One of two side plates that carry a robot's forearm on its elbow. Datum: the elbow axis on the arm's middle plane; x along the forearm, y up, z outward, in mm.

- Pivot bearing: 62 outside, 12 wide, sealed on both sides, from z 33. It turns on a hollow pivot that brings the arm's wires. The other plate sets the forearm's place endways.
- Forearm: flat side at z 25 from x 108 on; M8 threads at (122, 36), (180, 16) and (266, -6); wires enter an 18 hole at (152, 45).
- The upper arm folds past. Inside z 33, stay at x above 108 and above the line from (0, 51.6) to (280, -20).
- Screws in the forearm's side at (230, 17) and (230, 71) must stay reachable.
- Load: up to 8 kN on the bearing, along the forearm, estimated.
- Wires need a closed, rainproof way.
- 40 a year.

The plate must be a bearing seat, an arm and a covered wire channel. I mill it from 7075-T6, from both sides.

A room cut from the outside leaves a 10 mm floor with a rim round it. The wires come out of the pivot, cross this room and go down the 18 mm port into the forearm. A step 3 mm deep takes a flat cover on seven M3 screws. Sealant under the cover and between plate and forearm keeps the rain out, and the bearing's own seals close the pivot's side.

At the first bolt the floor is about 70 mm deep after its hole: 8,000 / (10 × 70) = 11 MPa. The load runs some 19 mm below the middle of that section, and the bending adds 8,000 × 19 / (10 × 79² / 6) = 15 MPa. That makes 26 MPa, where 7075-T6 yields at some 450. Round the bearing a 74 mm boss thickens the floor to 15 mm. The seat is 12.5 mm deep for a 12 mm ring, to leave the forearm's place endways to the other plate. As drawn it misses that need: it is bored 0.02 mm under the ring's 62 mm and grips it, and the inner ring is pressed on the pivot, so any shift as the other plate is drawn tight is forced through the balls. The seat must be bored to 62 H7, in which the ring slides, with a film of the sealant round the ring against the rain.

The inner face is cut back to z 33 wherever the upper arm swings by. A notch beyond x 226 leaves the forearm's screws open to a key.

The part in build123d (millimetres):

```python
"""Left elbow cheek. Outward is -z here: the brief's z 25 to 68 is -25 to -68."""

import math
from build123d import *

LEFT, RIGHT = 1, -1
CLEAR = {3: 3.4, 4: 4.5, 5: 5.5, 6: 6.6, 8: 9, 10: 11, 12: 12.5, 16: 16.5, 20: 21}  # ISO 273 medium up to M10, closer above
COUNTERBORE = {3: 6.5, 4: 8, 5: 10, 6: 11, 8: 15, 10: 18}
LEAD_IN = 0.5
THROUGH = 200
SHAFT_D = 25  # for the other plate only
FACE_SEAL_W = 7
BEARINGS = {"6205": (25, 52, 15), "6908": (40, 62, 12), "6902": (15, 28, 7), "6805": (25, 37, 7), "6803": (17, 26, 5), "6801": (12, 21, 5),
            "RA7008": (70, 86, 8), "30202": (15, 35, 11.75), "32905": (25, 42, 12), "32906": (30, 47, 12)}
SEAT_LIP = 2.5
BEARING_GRIP = dict.fromkeys(BEARINGS, 0.015) | {"6902": 0.012, "6908": 0.02, "RA7008": -0.02}
SEATS = {size: (d + BEARING_GRIP[size], outer - BEARING_GRIP[size], width) for size, (d, outer, width) in BEARINGS.items()}  # journal, seat and depth
CHEEK_PORT_D = 18
WHEEL_FACE = 22
PRESSURE_ANGLE = 20
WHEEL_HUB = WHEEL_FACE / 2
SPLINE_MODULE = 1
CHEEK_SPLINE = 27
SPLINE_PLAY = 0.08
UPPER_HALF = 32
ELBOW_WHEEL_Z = -7
FORE_HALF = 25
FORE_TOP = 82
FORE_OUTLINE = [(108, 24, 5), (108, FORE_TOP, 5), (612, FORE_TOP, 4), (612, -22, 6), (584, -52, 6), (536, -52, 30), (280, -20, 50)]
FORE_PORT = (152, 45)
ELBOW_CHEEK_Z, ELBOW_CHEEK_FLOOR, LID_T, CHEEK_LID_END = (33, 68), 43, 3, 226
ELBOW_CHEEK = [(-60, -22, 12), (-60, 25, 12), (-25, 60, 12), (180, 60, 30), (286, 46, 6), (286, -18, 6), (170, 0, 30), (22, -58, 12), (-25, -58, 12)]
ELBOW_CHEEK_ROOM = [(-52, -19, 9), (-52, 22, 9), (-22, 52, 9), (132, 52, 9), (140, 56, 9), (164, 56, 9), (172, 52, 9), (217, 46, 9), (217, 0, 9), (169, 6, 30), (20, -50, 9), (-22, -50, 9)]
CHEEK_LID_SCREWS = [(-56, 0), (-20, 56), (100, 56), (221.5, 46), (221.5, 0), (100, -23), (0, -54)]
CHEEK_BOLTS, CHEEK_NOSE_BOLT, CHEEK_NOTCH_Y = [(122, 36), (180, 16)], (266, -6), 8
TOOL_PIVOT = (256, 24)
SEAL_HUB_D = 40
SEAL_ROOM_D = 56
CHEEK_NOSE_D = 37
CHEEK_BOSS = (64, 57)
PIVOT_BOSS, PIVOT_FLOAT = (74, 48), 0.5  # the left cheek's seat is deeper than its bearing; once the ring slides in it, the right cheek alone places the forearm
FLIP = Rot(180, 0, 0)
HERE = Location()


def polar(r, degrees):
    return r * math.cos(math.radians(degrees)), r * math.sin(math.radians(degrees))


def spots(points, z=0, way=1, frame=HERE):
    """Places on a face at height z, which looks up (way 1) or down (way -1)."""
    return [frame * Pos(x, y, z) * (HERE if way > 0 else FLIP) for x, y in points]


def outline(*corners):
    """A closed sketch through corners (x, y) or (x, y, radius)."""
    with BuildSketch() as sketch:
        Polygon(*[corner[:2] for corner in corners], align=None)
        for x, y, *radius in corners:
            if radius:
                fillet(sketch.vertices().sort_by_distance((x, y, 0))[0], radius[0])
    return sketch.sketch


def rect(x0, x1, y0, y1, radius=0):
    return outline(*[(x, y, radius) if radius else (x, y) for x, y in ((x0, y0), (x1, y0), (x1, y1), (x0, y1))])


def discs(d, points=((0, 0),)):
    with BuildSketch() as sketch:
        with Locations(*points):
            Circle(d / 2)
    return sketch.sketch


def tooth_flank(module, teeth, backlash, heights, helix=0):
    """(radius, half the tooth's angle) of an involute tooth of 20 degrees, so many modules above the pitch circle."""
    slant = math.cos(math.radians(helix))
    pressure, pitch_r = math.atan(math.tan(math.radians(PRESSURE_ANGLE)) / slant), module * teeth / 2 / slant
    radii = [pitch_r + height * module for height in heights]
    rolls = [math.acos(min(pitch_r * math.cos(pressure) / r, 1)) for r in radii]
    return [(r, math.degrees(math.pi / 2 / teeth - backlash / 2 / pitch_r + math.tan(pressure) - pressure - math.tan(roll) + roll)) for r, roll in zip(radii, rolls)]


def spline_hole(teeth, play):
    """The corners of the broached hole for an involute spline."""
    flank = tooth_flank(SPLINE_MODULE, teeth, -play, (-0.8, 0.1, 1.1))
    return [polar(r, 360 * k / teeth + way * half) for k in range(teeth) for way in (-1, 1) for r, half in flank[::-way]]


def pad(sketch, z0, z1, frame=HERE, mode=Mode.ADD):
    """Extrudes a sketch between two heights."""
    extrude(sketch.moved(frame * Pos(0, 0, min(z0, z1))), amount=abs(z1 - z0), dir=Plane(frame).z_dir, mode=mode)


def pocket(sketch, z0, z1, frame=HERE):
    pad(sketch, z0, z1, frame, Mode.SUBTRACT)


def drill(places, d, depth):
    """Holes into the faces that places stand on; at a thread's size, tapped holes."""
    with Locations(*places):
        Cylinder(d / 2, depth, align=(Align.CENTER, Align.CENTER, Align.MAX), mode=Mode.SUBTRACT)


def bore(places, d, depth):
    """Fitting holes, with a lead-in."""
    drill(places, d, depth)
    with Locations(*places):
        Cone(d / 2, d / 2 + LEAD_IN, LEAD_IN, align=(Align.CENTER, Align.CENTER, Align.MAX), mode=Mode.SUBTRACT)


def counterbore(places, m, sunk, depth):
    drill(places, CLEAR[m], depth)
    drill(places, COUNTERBORE[m], sunk)


WHEEL_SPLINE_Z = (-WHEEL_HUB - ELBOW_WHEEL_Z, WHEEL_HUB - ELBOW_WHEEL_Z)
ELBOW_CONE_END = WHEEL_SPLINE_Z[1] + BEARINGS["32906"][2]
side = LEFT
splined = True

way, (inner, outer) = -side, ELBOW_CHEEK_Z
with BuildPart() as cheek:
    pad(outline(*ELBOW_CHEEK), way * FORE_HALF, way * outer)
    pocket(rect(-THROUGH, FORE_OUTLINE[0][0], -THROUGH, THROUGH), way * FORE_HALF, way * inner)
    pocket(outline((0, -THROUGH), (0, 51.6), FORE_OUTLINE[-1][:2], (FORE_OUTLINE[-1][0], -THROUGH)), way * FORE_HALF, way * inner)  # clears the link when folded
    pocket(rect(-THROUGH, CHEEK_LID_END + 0.3, -THROUGH, THROUGH), way * (outer - LID_T), way * outer)
    pocket(outline(*ELBOW_CHEEK_ROOM), way * ELBOW_CHEEK_FLOOR, way * outer)
    if side == RIGHT:
        pad(discs(CHEEK_BOSS[0]), ELBOW_CHEEK_FLOOR, CHEEK_BOSS[1])
        pocket(discs(SEAL_ROOM_D), inner, UPPER_HALF + FACE_SEAL_W)
        pad(discs(SEAL_HUB_D), inner, ELBOW_CHEEK_FLOOR)
        pad(discs(CHEEK_NOSE_D), ELBOW_CONE_END, inner)
        bore(spots([(0, 0)], ELBOW_CONE_END, -1), SPLINE_MODULE * (CHEEK_SPLINE + 4), 4)
        if splined:
            pocket(outline(*spline_hole(CHEEK_SPLINE, SPLINE_PLAY)), inner, outer)
        else:
            drill(spots([(0, 0)], inner, -1), SHAFT_D, outer)
        drill(spots([TOOL_PIVOT], outer), 20, outer - FORE_HALF)
    else:
        _, seat, width = SEATS["6908"]
        pad(discs(PIVOT_BOSS[0]), -ELBOW_CHEEK_FLOOR, -PIVOT_BOSS[1])
        bore(spots([(0, 0)], -inner), seat, width + PIVOT_FLOAT)
        drill(spots([(0, 0)], -inner), round(seat) - 2 * SEAT_LIP, outer)
        drill(spots([FORE_PORT], -FORE_HALF), CHEEK_PORT_D, ELBOW_CHEEK_FLOOR - FORE_HALF)
        pocket(rect(CHEEK_LID_END, 2 * THROUGH, CHEEK_NOTCH_Y, THROUGH, 10.5), 0, -outer)  # leaves the forearm's screws at x 230 open to a key
    drill(spots(CHEEK_BOLTS, way * ELBOW_CHEEK_FLOOR, way), CLEAR[8], outer)
    counterbore(spots([CHEEK_NOSE_BOLT], way * outer, way), 8, outer - ELBOW_CHEEK_FLOOR, outer)
    drill(spots(CHEEK_LID_SCREWS, way * (outer - LID_T), way), 3, 8)

result = cheek.part
```
